- While filled epoxy is cast round a limp perforated tube, this part keeps the tube's lower end on the axis. It stays in the casting for good.
- Heights count from the casting's mounting face, negative downward in the mould.
- The tube ends at −36 in a round bead of Ø2.5 section, 40.2 across the outside. The tube is lowered in from above.
- The mould has a round recess: Ø48.5 at its floor, −40, widening 0.5° a side up to −30, where a 1 mm radius leads over to a flat face that runs outward.
- The recess floor forms a stop face for a rubber connector and must be covered by cast resin.
- Steel plates stand at radius 32.5 and beyond; a wire crosses above −22.8.
- Resin rises from below at 140 °C and can lift loose parts. The finished joint must be free of voids at 24 kV.
- 20,000 a year.

Since the part stays in high-voltage insulation, it should become one with it. I press it from silica-filled epoxy compound and blast it so the casting bonds.

A hoop, Ø54 outside and 2.5 mm thick, carries three fins that leave the rest open to the resin. The fins follow the recess's drafted side, which centres them, and step out to rest on the flat face at −30. They stop at −37.5, so 2.5 mm of cast resin covers them at the stop face.

Inside, the fins guide the bead at radius 20.2, with 0.1 mm of play. Above the guide they slope out to Ø46 as a lead-in for the tube. Below it a toe reaches 1 mm inward under the bead, so the rising resin can't float the spacer off.

The fins are 3 mm wide at the hoop and taper 2° a side to leave the press tool.

The part in CadQuery (millimetres):

```python
"""Screen spacer."""

from math import radians, tan
import cadquery as cq

FLANGE_T = 25
CLAMP_RISE = 5
DRAFT, CORE_DRAFT = 0.5, 2
CORNER_R = 1
SHOULDER_D, SHOULDER_H = 48.5, 10  # the mould's recess; its floor forms the connector's stop face
CROWN_Z = -FLANGE_T - CLAMP_RISE
FOOT_Z = CROWN_Z - SHOULDER_H
SCREEN_D, SCREEN_L, SCREEN_T, SCREEN_Z = 36, 52, 0.4, -10
BEAD_D = 2.5
BEAD_X, BEAD_Z = SCREEN_D / 2 - SCREEN_T + BEAD_D / 2, (SCREEN_L - BEAD_D) / 2
FINS, FIN_W, FIN_Z, FIN_PLAY, TOE, GUIDE_L = 3, 3, -37.5, 0.1, 1, 3
HOOP_OD, HOOP_ID, HOOP_T, HOOP_Z = 54, 46, 2.5, -25
GUIDE_R, GUIDE_Z = BEAD_X + BEAD_D / 2 + FIN_PLAY, SCREEN_Z - BEAD_Z - TOE
SPACER_BORE = [  # toe under the bead, guide, lead-in
    (GUIDE_R - TOE, FIN_Z), (GUIDE_R - TOE, GUIDE_Z - TOE), (GUIDE_R, GUIDE_Z), (GUIDE_R, GUIDE_Z + GUIDE_L),
    (HOOP_ID / 2, HOOP_Z)]


def lean(length, angle):
    """How far a face at that angle runs out over that length."""
    return length * tan(radians(angle))


hoop = cq.Workplane("XY", origin=(0, 0, HOOP_Z)).circle(HOOP_OD).extrude(-HOOP_T)
fins = (
    cq.Workplane("XY", origin=(0, 0, HOOP_Z))
    .polarArray(SHOULDER_D / 2, 180, 360, FINS)
    .rect(HOOP_OD / 2, FIN_W)
    .extrude(FIN_Z - HOOP_Z, taper=CORE_DRAFT)
)

root = (SHOULDER_D / 2 + lean(SHOULDER_H, DRAFT), CROWN_Z)
outline = [
    *reversed(SPACER_BORE),
    (SHOULDER_D / 2 + lean(FIN_Z - FOOT_Z, DRAFT), FIN_Z),
    root,
    (HOOP_OD / 2 - lean(HOOP_Z - CROWN_Z, CORE_DRAFT), CROWN_Z),
    (HOOP_OD / 2, HOOP_Z),
]
half = (
    cq.Sketch()
    .polygon([*outline, outline[0]])
    .vertices(cq.selectors.NearestToPointSelector((*root, 0)))
    .fillet(CORNER_R)
    .reset()
)
envelope = cq.Workplane("XZ").placeSketch(half).revolve(360, (0, 0, 0), (0, 1, 0))

spacer = hoop.union(fins).intersect(envelope)

result = spacer
```
